A prosthetic thumb presses on objects with up to 14 N at its tip and lifts 0.5 kg. It needs a replaceable gripping skin over its hard core. Datum: the core's long axis, x from the thumb's pivot; mm.

- Core: 19.2 by 18.8 at x 35, tapering to 15.2 by 15.2 at x 81.5, nearly round all along, then domed.
- Its tip is cut by a flat that crosses the axis at x 86.9. The flat faces the pad side, 42° from the axis, and the pad side is turned 22° toward the index finger.
- At x 45 on that pad side a screw goes into the core. Its head is Ø4.2, and its top lies 10.0 from the axis. It should keep the skin from turning or pulling off, and must not scratch what is held.
- The thumb's root ends at x 34.8, 24 by 23.4.
- Worn under a glove; 120 a year.

I mould this skin in silicone, 2 mm thick and open at the root. Its inside is 0.2 mm smaller all round than the core, so it goes on stretched and doesn't wrinkle under a pinch.

Friction alone won't stop it from turning, so the screw's head pegs it. A 4.4 mm hole lets the head through to its seat on the core. The skin stands about half a millimetre above the head, so objects touch only rubber.

The tip repeats the core's slanted flat, which gives the pinch a face instead of a point. A closed tip would trap air as the cover is pulled on, so a 1.3 mm vent goes through the end. The cover is pressed over a core in a mould; a side pin forms the screw's hole and a pin in the cavity the vent.

The part in CadQuery (millimetres):

```python
"""Thumb cover, drawn about the thumb's pivot: X along the thumb, Y toward its pad. The core's long axis lies at y = -7.5, z = 0."""

import math
import cadquery as cq

MODULE = 0.5
TEETH = 20
WORM_PITCH_D = 5
WHEEL_PITCH_R = MODULE * TEETH / 2
CENTRES = WHEEL_PITCH_R + WORM_PITCH_D / 2
THUMB_ROWS = ((35, -18.8, 4, 11.2, 2.1, 2.1), (46, -17.8, 3, 10.4, 2.1, 2.1), (61, -17.6, 2, 9.9, 2.2, 2.2), (73, -17.6, 1.8, 9.7, 2.2, 2.2), (81.5, -17, 1.8, 9.4, 2.2, 2.2))
THUMB_DOME = 10
THUMB_WALL = 2
THUMB_FLAT_AT, THUMB_FLAT_ANGLE, THUMB_TWIST, THUMB_VENT_AT, THUMB_VENT_D = (88, -6), 42, 22, (-5.6, 0), 1.3
THUMB_SCREW_AT = (45, 3)


def polar(r, angle):
    return r * math.cos(math.radians(angle)), r * math.sin(math.radians(angle))


def blend(rows, x):
    """The row at x, on curves that pass through the given rows and never overshoot them."""
    x = min(max(x, rows[0][0]), rows[-1][0])
    rates = [[(v - u) / (b[0] - a[0]) for u, v in zip(a, b)] for a, b in zip(rows, rows[1:])]
    slopes = [rates[0], *([2 * p * q / (p + q) if p * q > 0 else 0 for p, q in zip(a, b)] for a, b in zip(rates, rates[1:])), rates[-1]]
    k = max(i for i in range(len(rates)) if rows[i][0] <= x)
    h = rows[k + 1][0] - rows[k][0]
    t = (x - rows[k][0]) / h
    return [(1 + 2 * t) * (1 - t) ** 2 * a + t * (1 - t) ** 2 * h * p + t * t * (3 - 2 * t) * b + t * t * (t - 1) * h * q
            for a, b, p, q in zip(rows[k], rows[k + 1], slopes[k], slopes[k + 1])]


def girth(x, y0, y1, z0, z1, back, pad, mid, count):
    """Points round a section at x; a fullness of 2 is an ellipse, 4 nearly a rounded box."""
    points = []
    for k in range(count):
        c, s = polar(1, 360 * k / count - 45)
        n = pad if c > 0 else back
        r = (abs(c) ** n + abs(s) ** n) ** (-1 / n)
        points.append(cq.Vector(x, mid + r * c * (y1 - mid if c > 0 else mid - y0), (z0 + z1) / 2 + r * s * (z1 - z0) / 2))
    return points


def lofted(girths):
    """A smooth solid through the girths, whose first and last lie flat across X."""
    skin = cq.Face.makeSplineApprox([[*g, g[0]] for g in girths], tol=0.04, minDeg=3, maxDeg=3)
    ends = [cq.Face.makeFromWires(cq.Wire.assembleEdges([edge]))
            for edge in skin.Edges() if (edge.startPoint() - edge.endPoint()).Length < 0.001]
    return cq.Solid.makeSolid(cq.Shell.makeShell([skin, *ends])).fix()


def limb(rows, wall, dome, span):
    """A digit's skin, or with wall the room under it; dome rounds its far end over that length."""
    first, last = span
    count = round((last - first) / 1.2)
    laid = [(x, *blend(rows, x)[1:]) for x in (first + (last - first) * k / count for k in range(count + 1))]
    laid = [(x, y0 + wall, y1 - wall, w - wall, back, pad) for x, y0, y1, w, back, pad in laid]

    def cap(row, before, depth, full):
        x, y0, y1, w, back, pad = row
        drift = (y0 + y1 - before[1] - before[2]) / 2 / (x - before[0])
        for angle in range(5, 86, 5):
            c, s = polar(1, angle)
            r = (c ** full + s ** full) ** (-1 / full)
            mid, half = (y0 + y1) / 2 + drift * depth * r * s, (y1 - y0) / 2 * r * c
            yield x + depth * r * s, mid - half, mid + half, w * r * c, back, pad

    end = list(cap(laid[-1], laid[-2], dome - wall, 2.2))
    return lofted([girth(x, y0, y1, -w, w, back, pad, (y0 + y1) / 2, 72) for x, y0, y1, w, back, pad in laid + end])


# turns the pad toward the index
TWIST = cq.Location((0, -CENTRES, 0)) * cq.Location((0, 0, 0), (1, 0, 0), -THUMB_TWIST) * cq.Location((0, CENTRES, 0))
THUMB_SCREW = TWIST * cq.Plane((*THUMB_SCREW_AT, 0), (1, 0, 0), (0, 1, 0)).location
THUMB_FLAT = TWIST * cq.Plane((*THUMB_FLAT_AT, 0), normal=(*polar(1, THUMB_FLAT_ANGLE), 0)).location


def thumb_body(wall=0):
    """The thumb's skin with the slanted flat at its tip, or with wall the room under it."""
    skin = limb(THUMB_ROWS, wall, THUMB_DOME, (THUMB_ROWS[0][0] - bool(wall), THUMB_ROWS[-1][0]))
    beyond = cq.Workplane(cq.Plane(THUMB_FLAT)).workplane(offset=-wall).rect(60, 60).extrude(20)
    return cq.Workplane(obj=skin).cut(beyond)


def cover_screw_room(sunk):
    """The head seats on the core, half a millimetre under the gripping face, and pegs the cover."""
    return cq.Workplane(cq.Plane(THUMB_SCREW)).workplane(offset=-sunk).circle(4.4 / 2).extrude(sunk + 20)


def thumb_vent():
    """Lets the air out of the cover's tip as it is pulled on."""
    return cq.Workplane("YZ", origin=(THUMB_ROWS[-1][0], *THUMB_VENT_AT)).circle(THUMB_VENT_D / 2).extrude(THUMB_DOME)


result = (
    thumb_body()
    .cut(thumb_body(THUMB_WALL))
    .cut(cover_screw_room(2 * THUMB_WALL))
    .cut(thumb_vent())
)
```
